- Holds a battery under an equipment tray inside a sealed tube. The user changes the battery from the tube's front end, by hand.
- Battery: 45 wide, 140 long, 43 mm high, 520 g, with its leads at the front. A 2 mm foam pad lies between it and the tray.
- Tray: 2 mm sheet with four 3.4 mm holes, 57 mm apart across and 78 mm along. The battery's middle lies 9 mm forward of theirs.
- A 16 mm hook-and-loop strap goes round box and battery lengthwise, 33 mm below the tray.
- Room: the tube's bore is 101 mm at its narrowest, with its axis 13 mm below the tray's underside. A ring at the tray's front, on the same axis, has an 82 mm bore, and the battery comes in through it.
- Load: 50 N in any direction when the vehicle is dropped or knocked.
- Dry. 120 a year.

The shape is a thin trough with lugs, flared lips and strap guides. At 120 a year no mould pays, and powder-printed PA12 builds it in one piece, tough enough for knocks.

Walls are 2 mm. The inside is 46 mm wide, which leaves the battery 0.5 mm each side. A floor carries it and a back wall stops it; the strap draws it against that wall.

At the front the side walls stop 25 mm short of the battery's end, so fingers can grip it. The walls and floor flare outward by 3 mm over their last 8 mm, and the battery finds its way in without being seen. From 24 mm below the tray downward the side walls have no flare and stop 33 mm short, which lets the strap pass.

Four lugs, 9 mm deep, take 2.9 mm tapping screws through the tray. Two keepers on each side hold the strap while it is open. The flared floor's corners lie about 45 mm from the tube's axis, inside its 50.5 mm radius. The battery's lower corners, 22.5 mm to the side of the axis and 32 mm below it, lie about 39 mm from it and pass the ring's 41 mm radius.

CAD program (CadQuery, mm):

```python
"""Battery box. A trough under the tray, in line with the bore of the ring at the tray's front; the battery slides in from the front over flared lips, and a strap draws it against the back wall.
The front is toward -y. z = 0 is the tray's underside, and y = 0 the tray's middle, 19 mm behind the middle of the four holes."""

import cadquery as cq

BATTERY, BATTERY_Y, BATTERY_PAD, BATTERY_PLAY = (45, 140, 43), -28, 2, 0.5
BOX_WALL, BOX_LUG, BOX_SCREW_X, BOX_SCREW_Y = 2, 9, 28.5, (-58, 20)
BOX_GRIP, BOX_FLARE, BOX_FLARE_L = 25, 3, 8  # the side walls leave this much of the battery to the fingers
BATTERY_STRAP_W, BATTERY_STRAP_T, BATTERY_STRAP_Z = 16, 1, -33
PILOT = {2.2: 1.8, 2.9: 2.3}
SIDES = (1, -1)

BOX_SCREWS = [(s * BOX_SCREW_X, y) for y in BOX_SCREW_Y for s in SIDES]
BATTERY_FRONT, BATTERY_FLOOR = BATTERY_Y - BATTERY[1] / 2, -BATTERY_PAD - BATTERY[2]
BOX_W, BOX_BACK = BATTERY[0] + 2 * (BATTERY_PLAY + BOX_WALL), BATTERY_FRONT + BATTERY[1] + BOX_WALL

length = BATTERY[1]
sill, jamb, inside = BOX_BACK - length, BATTERY_FRONT + BOX_GRIP, BOX_W / 2 - BOX_WALL


def lip(start, face, out):
    """The section (along, across) of a wall's mouth, which leans outward from that inner face."""
    return [(start + BOX_FLARE_L, face), (start, face + out * BOX_FLARE), (start, face + out * (BOX_FLARE + BOX_WALL)), (start + BOX_FLARE_L, face + out * BOX_WALL)]


box = cq.Workplane("XY", origin=(0, jamb + BOX_FLARE_L, BATTERY_FLOOR)).box(
    BOX_W, BOX_BACK - jamb - BOX_FLARE_L, -BATTERY_FLOOR, centered=(True, False, False)
)
box = box.union(
    cq.Workplane("XY", origin=(0, sill + BOX_FLARE_L, BATTERY_FLOOR - BOX_WALL)).box(
        BOX_W, length - BOX_FLARE_L, BOX_WALL, centered=(True, False, False)
    )
)
box = box.union(cq.Workplane("YZ").polyline(lip(sill, BATTERY_FLOOR, -1)).close().extrude(BOX_W / 2, both=True))
for s in SIDES:
    box = box.union(
        cq.Workplane("XY")
        .polyline([(x, y) for y, x in lip(jamb, s * inside, s)])
        .close()
        .extrude(BATTERY_STRAP_Z + BATTERY_STRAP_W / 2 + 1)
    )
screws = cq.Workplane("XY").pushPoints(BOX_SCREWS)
box = box.union(screws.rect(2 * BOX_SCREW_X - BOX_W + 1, BOX_LUG).extrude(-BOX_LUG))
box = box.cut(cq.Workplane("XY").pushPoints(BOX_SCREWS).circle(PILOT[2.9] / 2).extrude(-BOX_LUG))

# Two keepers a side hold the strap while it is open
strap = cq.Workplane("XY", origin=(0, 0, BATTERY_STRAP_Z))
box = box.union(
    strap.pushPoints([(s * BOX_W / 2, y) for y in BOX_SCREW_Y for s in SIDES])
    .box(2 * BATTERY_STRAP_T + 4, 6, BATTERY_STRAP_W + 5)
)
box = box.cut(
    cq.Workplane("XY", origin=(0, 0, BATTERY_STRAP_Z))
    .pushPoints([(s * (BOX_W + BATTERY_STRAP_T + 0.6) / 2, BATTERY_Y) for s in SIDES])
    .box(BATTERY_STRAP_T + 0.6, length, BATTERY_STRAP_W + 1)
)
box = box.cut(
    cq.Workplane("XY", origin=(0, BATTERY_FRONT, BATTERY_FLOOR)).box(
        BOX_W - 2 * BOX_WALL, length, -BATTERY_FLOOR, centered=(True, False, False)
    )
)

result = box
```
